This piece locks a drone's folding arm, open or folded. It slides in a 4 mm bore that points at the hinge axis and opens 8 mm from it, and enters a notch in a fixed knuckle of 7.4 mm radius; the notch is 2.6 mm wide with parallel flanks, and its round end reaches to 4 mm from the axis. A spring of 3.7 mm diameter pushes from behind and needs 8.5 mm of the bore, which ends 28 mm from the axis. An M2 knob with a 2.6 mm neck enters from the side, 16.6 mm from the axis, and draws the piece back by 3 mm. A hand on the arm turns it with 8.3 N m. It must never jam, outdoors, and 2,000 a year are wanted.

Jamming is the main risk, so the tip is a tongue with parallel flanks, not a taper. It is 2.45 mm thick in the 2.6 mm notch and drops in even when the arm rests on a stop. It is 2.3 mm long, so a 3 mm pull clears it. Its shoulders land on the knuckle's rim and set the depth.

The arm's 8.3 N m acts about 6.1 mm from the axis and puts 1.36 kN on the tongue. Over some 9 mm² that is 150 MPa of shear. Stainless 420, hardened to 48 HRC, bears it and resists wear and rust.

The body is turned and ground to 3.97 mm for the 4 mm bore, and at 14.5 mm long it leaves the spring its 8.5. The tongue's flanks are milled. A 1 mm chamfer at the tip leads it in. A flat, 1.5 mm off the axis, gives the knob's neck a square seat over the M2 thread.

The model, in CadQuery:

```python
"""Lock bolt. Along z from its tip; the knob comes from +y."""

import math
import cadquery as cq

KNUCKLE_R = 7.4
BOLT_D = 4
BOLT_PLAY = 0.03
BOLT_LEAD_IN = 1
BOLT_TIP_X = 5
BOLT_L = 14.5
NOTCH_W = 2.6
TONGUE_PLAY = 0.15
TONGUE_T, TONGUE_L = NOTCH_W - TONGUE_PLAY, math.sqrt(KNUCKLE_R ** 2 - (NOTCH_W / 2) ** 2) - BOLT_TIP_X  # parallel flanks can't wedge; the shoulders stop on the knuckle's rim
KNOB_X = 16.6
KNOB_FLAT_L = 4.2
KNOB_SEAT = 1.5


def turned(profile):
    """Revolves (r, z) points about z."""
    return cq.Workplane("XZ").polyline(profile).close().revolve(360, (0, 0, 0), (0, 1, 0))


r = (BOLT_D - BOLT_PLAY) / 2
bolt = turned([(0, 0), (r - BOLT_LEAD_IN, 0), (r, BOLT_LEAD_IN), (r, BOLT_L), (0, BOLT_L)])
bolt = bolt.cut(  # the tongue
    cq.Workplane("XY")
    .pushPoints([(0, side * (TONGUE_T + BOLT_D) / 2) for side in (1, -1)])
    .rect(BOLT_D, BOLT_D)
    .extrude(TONGUE_L)
)
bolt = bolt.cut(
    cq.Workplane("XY")
    .box(BOLT_D, 2, KNOB_FLAT_L)
    .translate((0, KNOB_SEAT + 1, KNOB_X - BOLT_TIP_X))
)
bolt = bolt.cut(  # tapped M2
    cq.Workplane("XZ", origin=(0, 0, KNOB_X - BOLT_TIP_X))
    .circle(2 / 2)
    .extrude(BOLT_D / 2, both=True)
)

result = bolt
```
